Design the first reduction gear of a hobby servo, a loose gear on a fixed Ø0.9 steel pin. Datum: pin axis and the gear's lowest plane, z = 0, mm.

- Driven by: 9 teeth, module 0.2, shift 0.45, tip Ø2.35, at x = −5.5, z = −0.05 to 1.45; reduction about 5.1:1.
- Drives: 44 teeth, module 0.2, tip Ø9.24, at x = 5.5, z = 1.0 to 2.15; reduction 4.4:1. This wheel is lowered in from above.
- Pressure angle 20°.
- Rests on a fixed Ø2.4 boss, top at z = 0.15. Another gear's Ø2.6 hub runs on top at z = 2.35.
- Room: housing bore Ø9.7; a Ø1.4 shaft stands at x = 5.5; a fixed deck lies at z = −0.15.
- Load: 4.1 mN·m at stall, 3,640 rpm, greased, humid air.
- 200,000 a year.

The two ratios give a wheel of 46 teeth and a pinion of 10, made as one piece so that no joint has to carry torque. At stall the pinion's teeth push with 4.1 / 1.02 = 4 N, which moulded PA6 can take.

The wheel's tip is 9.4 mm. It clears the housing by 0.15 mm and the neighbouring shaft by 5.5 − 0.7 − 4.7 = 0.1 mm. A face of 0.8 mm is enough for 1 N from the motor and keeps the wheel 0.2 mm below the next one.

The pinion is shifted outward by 0.55 module, which leaves a 0.38 mm rim round the 0.94 mm bore. Its upper tooth ends are chamfered to guide the next wheel in.

A well in the underside, 4.8 mm across and 0.2 mm deep, takes the boss. The mould's gate is on the well's floor, outside the boss, so its stub touches nothing.

The model, in FreeCAD:

```python
"""First gear."""

import math
import FreeCAD as App
import Part
from FreeCAD import Vector

DRAFT = 0.6
EDGE_R = 0.1
CENTRES = 5.5
PIN_D = 0.9
BORE_PLAY = 0.04
LEAD_IN = 0.3
STAGES = [(0.2, 9, 46, 0.45, 2.35, 9.4), (0.2, 10, 44, 0.55, 2.58, 9.24)]
PRESSURE_ANGLE, BACKLASH, ROOT_GAP = 20, 0.1, 0.15  # backlash and root gap in modules
TOOTH_LEAD = 0.2  # the pinions' upper ends are chamfered for the wheel that drops into them
GEAR_FACE = 0.8
GEAR_H = 2.3
WELL_D, WELL_H = 4.8, 0.2
ORIGIN, UP = Vector(0, 0, 0), Vector(0, 0, 1)


def polar(radius, degrees):
    return Vector(radius * math.cos(math.radians(degrees)), radius * math.sin(math.radians(degrees)), 0)


def involute(angle):
    return math.tan(angle) - angle


def spline(points):
    curve = Part.BSplineCurve()
    curve.interpolate(points)
    return curve.toShape()


def teeth(module, count, shift, tip_d, mate_d):
    """Involute spur outline with rounded roots that clear the mate's tips; a tooth points along +x."""
    alpha = math.radians(PRESSURE_ANGLE)
    pitch_r, step = module * count / 2, 360 / count
    base_r, tip_r = pitch_r * math.cos(alpha), tip_d / 2
    root_r = CENTRES - mate_d / 2 - ROOT_GAP * module
    thickness = module * (math.pi / 2 + 2 * shift * math.tan(alpha) - BACKLASH / 2)

    def half_angle(radius):
        roll = math.acos(min(base_r / radius, 1))
        return math.degrees(thickness / 2 / pitch_r + involute(alpha) - involute(roll))

    heel_r = root_r + 0.25 * module
    start_r = max(base_r, heel_r)
    flank = [(r, half_angle(r)) for r in (heel_r, start_r + 0.15 * (tip_r - start_r), start_r + 0.55 * (tip_r - start_r), tip_r)]
    rise, fall = ([polar(r, side * a) for r, a in flank] for side in (-1, 1))
    tooth = [
        spline(rise),
        Part.LineSegment(rise[-1], fall[-1]).toShape(),
        spline(fall),
        Part.Arc(fall[0], polar(root_r, step / 2), polar(heel_r, step - flank[0][1])).toShape(),
    ]
    edges = [edge.rotated(ORIGIN, UP, k * step) for k in range(count) for edge in tooth]
    return Part.Face(Part.Wire(edges))


def pinion_teeth(stage, z, height):
    module, count, _, shift, tip_d, mate_d = STAGES[stage]
    pinion = teeth(module, count, shift, tip_d, mate_d).translated(Vector(0, 0, z)).extrude(Vector(0, 0, height))
    tip_r, top = tip_d / 2, z + height
    corners = [
        Vector(tip_r - LEAD_IN, 0, top),
        Vector(tip_r + LEAD_IN, 0, top - 2 * TOOTH_LEAD),
        Vector(tip_r + LEAD_IN, 0, top),
    ]
    chamfer = Part.Face(Part.makePolygon(corners + corners[:1])).revolve(ORIGIN, UP, 360)
    return pinion.cut(chamfer)


def wheel_outline(stage):
    """The wheel's shift makes up the common centre distance."""
    module, pinion, count, shift, mate_d, tip_d = STAGES[stage]
    alpha = math.radians(PRESSURE_ANGLE)
    working = math.acos(module * (pinion + count) / 2 * math.cos(alpha) / CENTRES)
    both_shifts = (involute(working) - involute(alpha)) * (pinion + count) / 2 / math.tan(alpha)
    return teeth(module, count, both_shifts - shift, tip_d, mate_d)


def standing(diameter, height, edge):
    """A round body that stands at z = 0 and narrows upward, with its top edge rounded."""
    radius = diameter / 2
    body = Part.makeCone(radius, radius - height * math.tan(math.radians(DRAFT)), height)
    return body.makeFillet(edge, [e for e in body.Edges if e.BoundBox.ZMin > height / 2])


def gear_underside(bore):
    """The well and the bore's lead-in. A boss of the carrier stands in the well."""
    well = standing(WELL_D, WELL_H, EDGE_R)
    lead_in = Part.makeCone(bore + LEAD_IN, bore, LEAD_IN, Vector(0, 0, WELL_H))
    return well.fuse(lead_in)


gear_bore = (PIN_D + BORE_PLAY) / 2  # radius; the gear spins on the pin

gear = wheel_outline(0).extrude(Vector(0, 0, GEAR_FACE))
gear = gear.fuse(pinion_teeth(1, GEAR_FACE, GEAR_H - GEAR_FACE)).removeSplitter()
gear = gear.cut(Part.makeCylinder(gear_bore, GEAR_H))
gear = gear.cut(gear_underside(gear_bore))

result = gear
Part.show(result)
```
